- What it does: carries torque out of a small plastic gearmotor to an open pinion, and guides the gear stage behind it.
- Datum: outer face of the motor case, z outward. Round the bush, a boss on the case stands out to z = 3.4.
- It runs in an oil-soaked bronze bush with a 4 mm bore, from z = -5.5 to 2.5.
- A plastic planet carrier, 3 mm thick, sits fixed on it from z = -8.7. A plastic pinion, 10.5 mm long, sits fixed on it from z = 3.6. The bores of both will be made to suit the shaft.
- Behind the carrier, an intermediate gear with a 2.2 mm bore needs a running centre. Its bore is open from z = -13.1 to -8.9, and it turns at a different speed.
- Loads with the output held: 0.19 N m, and 28 N sideways at z = 10.9.
- Free speed 159 rpm; dry rooms. Two per car, 20,000 a year.

The side force hangs 12.4 mm beyond the middle of the bush. It bends the shaft with 28 x 12.4 / 6.1 = 57 N/mm², close to the limit of a plastic shaft but easy for steel. Free-cutting bar suits turning in this quantity.

The journal is turned to 3.97 mm, which leaves 0.03 mm of play in the bush. It stays fully round there: the carrier's flats end 0.2 mm before the bush, and the pinion's flat starts 1.1 mm after it.

The pinion has over 10 mm of length, so one flat drives it. The carrier has only 3 mm and gets two, which halves the pressure on its plastic. All flats lie 1.3 mm from the axis.

The inner end is turned down to a 2 mm spigot, 4.2 mm long. The intermediate gear runs on it, so no separate pin has to be aligned.

The part in CadQuery (millimetres):

```python
"""Output shaft. Steel, with a spigot, two flats for the carrier and one for the pinion; in the case's coordinates."""

import cadquery as cq

AXLE_D = 4
AXLE_FLAT = 1.3
PIVOT_CHAMFER = 0.2
BUSH_L = 8
BUSH_Z = -5.5
BOSS_H = BUSH_Z + BUSH_L + 0.9
CARRIER_Z, CARRIER_T = -8.7, 3  # output carrier
OUTPUT_D, OUTPUT_L, OUTPUT_FLAT_Z, OUTPUT_CHAMFER = 3.97, 14, BOSS_H + 0.2, 0.3
SPIGOT_D, SPIGOT_L = 2, 4.2  # the intermediate gear runs on the output shaft's inner end


def shaft_flat(start, end, flat=AXLE_FLAT):
    """What is cut away for a flat toward +y."""
    return cq.Workplane("XY", origin=(0, flat, start)).box(
        2 * AXLE_D, AXLE_D, end - start, centered=(True, False, False)
    )


def shaft_profile(diameter, length, chamfer_size, pivot_d, pivot_l):
    """Radius and height of a shaft that stands on z = 0, with a pivot below it."""
    r, p, c = diameter / 2, pivot_d / 2, PIVOT_CHAMFER
    return [(0, -pivot_l), (p - c, -pivot_l), (p, c - pivot_l), (p, 0), (r - c, 0), (r, c), (r, length - chamfer_size), (r - chamfer_size, length), (0, length)]


short = shaft_flat(CARRIER_Z, CARRIER_Z + CARRIER_T)

shaft = (
    cq.Workplane("XZ", origin=(0, 0, CARRIER_Z))
    .polyline(shaft_profile(OUTPUT_D, OUTPUT_L - CARRIER_Z, OUTPUT_CHAMFER, SPIGOT_D, SPIGOT_L))
    .close()
    .revolve(360, (0, 0, 0), (0, 1, 0))
    .cut(short)
    .cut(short.rotate((0, 0, 0), (0, 0, 1), 180))
    .cut(shaft_flat(OUTPUT_FLAT_Z, OUTPUT_L))
)

result = shaft
```
